- Joins a ship's tether to an underwater vehicle's leads in an oil bath kept 0.3 bar above the sea, to 1,500 m.
- Inside: a terminal block (60 x 26 mm) for 750 V and a fibre splice tray (60 x 40 mm), each with two M3 screws 50 mm apart.
- On one long side: two 7/16-20 connectors with plugs up to 26 mm across, and the tether's M24 x 1.5 penetrator, 32 mm across flats. All have 10 mm of thread.
- On the short sides: an M10 hose barb and an M8 fill valve.
- Datum: the deck it stands on. Two M8 screws come up through it, 164 mm apart, and reach 18 mm above it.
- A flat lid with a gasket closes the top.
- Seawater outside. One a year.

The oil carries the sea's pressure, so the walls only need to hold 0.3 bar and the threads. That allows acetal, which does not corrode and insulates the 750 V terminals. One box does not pay for a mould, so it is milled from a block.

It measures 130 x 180 x 64 mm outside, with a room of 100 x 150 mm above a 14 mm floor. The walls are 15 mm thick, enough for the full 10 mm of every fitting's thread.

The ports sit 37 mm up. Along the long side they are 50 and 55 mm apart, which leaves room for a spanner.

The deck screws enter the end walls instead of the floor, so no hole leads into the oil. Ten M5 threads hold the lid. The oil lifts it with 0.03 × 100 × 150 = 450 N, or 45 N a screw.

The model, in CadQuery:

```python
"""Junction box."""

import cadquery as cq

BOX_W = 130
BOX_L = 180
BOX_H = 64
BOX_WALL = 15
BOX_FLOOR = 14
BOX_PORT_Z, BOX_SOCKETS, BOX_TETHER, BOX_HOSE, BOX_FEET = 37, (-55, -5), 50, -30, ((0, -82), (0, 82))
UNF = 11.11
PITCH = {3: 0.5, 4: 0.7, 5: 0.8, 6: 1, 8: 1.25, 10: 1.5, 16: 2, 24: 1.5, UNF: 1.27}
CORE = {3: 2.5, 4: 3.3, 5: 4.2, 6: 5, 8: 6.8, 10: 8.5, 24: 22.5, UNF: 9.9}
SIDES = (-1, 1)


def drilled(body, place, points, d, depth):
    return body.copyWorkplane(place).pushPoints(points).hole(d, depth)


def tapped(body, place, points, d, depth):
    """A blind thread, with its core hole three pitches deeper."""
    body = drilled(body, place, points, d, depth)
    return drilled(body, place, points, CORE[d], depth + 3 * PITCH[d])


LID_SCREWS = [(x * (BOX_W - BOX_WALL) / 2, y * (BOX_L - BOX_WALL) / 2) for x in SIDES for y in (-1, -0.35, 0.35, 1)] + [(0, s * (BOX_L - BOX_WALL) / 2) for s in SIDES]
BOX_UNITS = [(-5, -30), (5, 40)]  # terminal block, splice tray

# Workplanes on the faces, each with its normal out of the material
TOP = cq.Workplane("XY", origin=(0, 0, BOX_H))
FLOOR = cq.Workplane("XY", origin=(0, 0, BOX_FLOOR))
BOTTOM = cq.Workplane("YX")
FAR = cq.Workplane("ZY", origin=(-BOX_W / 2, 0, 0))
FORE = cq.Workplane("XZ", origin=(0, -BOX_L / 2, 0))
AFT = cq.Workplane("ZX", origin=(0, BOX_L / 2, 0))

cavity = (
    cq.Workplane("XY", origin=(0, 0, BOX_FLOOR))
    .rect(BOX_W - 2 * BOX_WALL, BOX_L - 2 * BOX_WALL)
    .extrude(BOX_H)
    .edges("|Z")
    .fillet(12)
)
box = cq.Workplane("XY").rect(BOX_W, BOX_L).extrude(BOX_H).edges("|Z").fillet(6).cut(cavity)

box = tapped(box, TOP, LID_SCREWS, 5, 13)
box = tapped(box, BOTTOM, [(y, x) for x, y in BOX_FEET], 8, 22)
box = tapped(box, FLOOR, [(x + s * 25, y) for x, y in BOX_UNITS for s in SIDES], 3, 8)

for size, place, ports in (
    (UNF, FAR, [(BOX_PORT_Z, y) for y in BOX_SOCKETS]),
    (24, FAR, [(BOX_PORT_Z, BOX_TETHER)]),
    (10, FORE, [(BOX_HOSE, BOX_PORT_Z)]),
    (8, AFT, [(BOX_PORT_Z, 0)]),
):
    box = drilled(box, place, ports, size, BOX_WALL + 1)

result = box
```
